At the end of a lifting boom, a gripper and its sack hang from a spherical rod end. You are to design the cross pin that carries it.

- The boom is a square tube, 75 mm wide with 4 mm walls, cross-drilled 20 mm.
- The rod end's ball sits in the middle, 25 mm wide with a 20 mm bore. Loose spacers fill the room on both sides.
- On one outer face, a welded block 5 mm high stands with its flat side 11.3 mm from the pin's axis, to stop the pin from turning.
- On the other face lie a 1 mm shim and a 20 × 1.2 mm circlip.
- Load 1.0 kN, or 1.1 kN in the static test, renewed with each sack.
- Cement dust; a yard fitter must be able to draw it out.
- 200 a year.

The ball's bore sets the diameter, and the load hardly tests it: 1.1 kN on the ball between the walls gives about 20 MPa of bending. Wear and easy removal matter more, so the pin is 42CrMo4, turned, hardened and ground to 19.96 mm. It slides through the 20 mm holes with 0.04 mm of play.

A head of 28 × 5 mm rests on the tube. One side is cut flat at 11 mm from the axis, so it lies 0.3 mm from the block and cannot turn. Movement then stays in the rod end, which is bought and easily changed, and the boom's thin walls are spared.

The circlip groove, 19 mm across, starts 76.2 mm from the head. That leaves room for the tube, the shim and 0.2 mm of end play. A small relief under the head lets the grinding wheel run out.

CAD program (CadQuery, mm):

```python
"""Tip pin."""

import cadquery as cq

BOOM_TUBE = (75, 75, 4)
PIN_D, PLAY, PIN_HEAD, PIN_END, END_PLAY = 20, 0.04, (28, 5), 4, 0.2
WELD_PLAY = 0.5  # a side, between welded lugs and in raw tube; a shim under each circlip takes it up
PIN_FLAT = 11
CIRCLIP_GROOVE = (19, 1.3)  # DIN 471, 20 x 1.2
TIP_GRIP = BOOM_TUBE[0] + 2 * WELD_PLAY


def round_tube(d, wall, start, end):
    return cq.Workplane("XY").workplane(offset=start).circle(d / 2).circle(d / 2 - wall).extrude(end - start)


def pin_contour(d, head, grip, groove):
    """A headed pin along +z, head below z = 0; its clip's groove begins just past the grip."""
    end = grip + END_PLAY + groove[1] + PIN_END
    return [(head[0] - 2, -head[1]), (head[0], 1 - head[1]), (head[0], 0), (d - PLAY, 0), (d - PLAY, end - 1), (d - PLAY - 2, end)]


def headed_pin(d, head, grip, groove):
    contour = pin_contour(d, head, grip, groove)
    section = [(0, contour[0][1])] + [(d / 2, z) for d, z in contour] + [(0, contour[-1][1])]
    return (
        cq.Workplane("XZ")
        .polyline(section)
        .close()
        .revolve(360, (0, 0, 0), (0, 1, 0))
        .cut(round_tube(d + 2, (d + 2 - groove[0]) / 2, grip + END_PLAY, grip + END_PLAY + groove[1]))
        .cut(round_tube(d + 1, 0.8, 0, 2))  # grinding relief
    )


grip = TIP_GRIP

flat = cq.Workplane("XY", origin=(PIN_FLAT, -PIN_D, -PIN_HEAD[1])).box(
    PIN_D - PIN_FLAT, 2 * PIN_D, PIN_HEAD[1], centered=False
)

result = headed_pin(PIN_D, PIN_HEAD, grip, CIRCLIP_GROOVE).cut(flat)
```
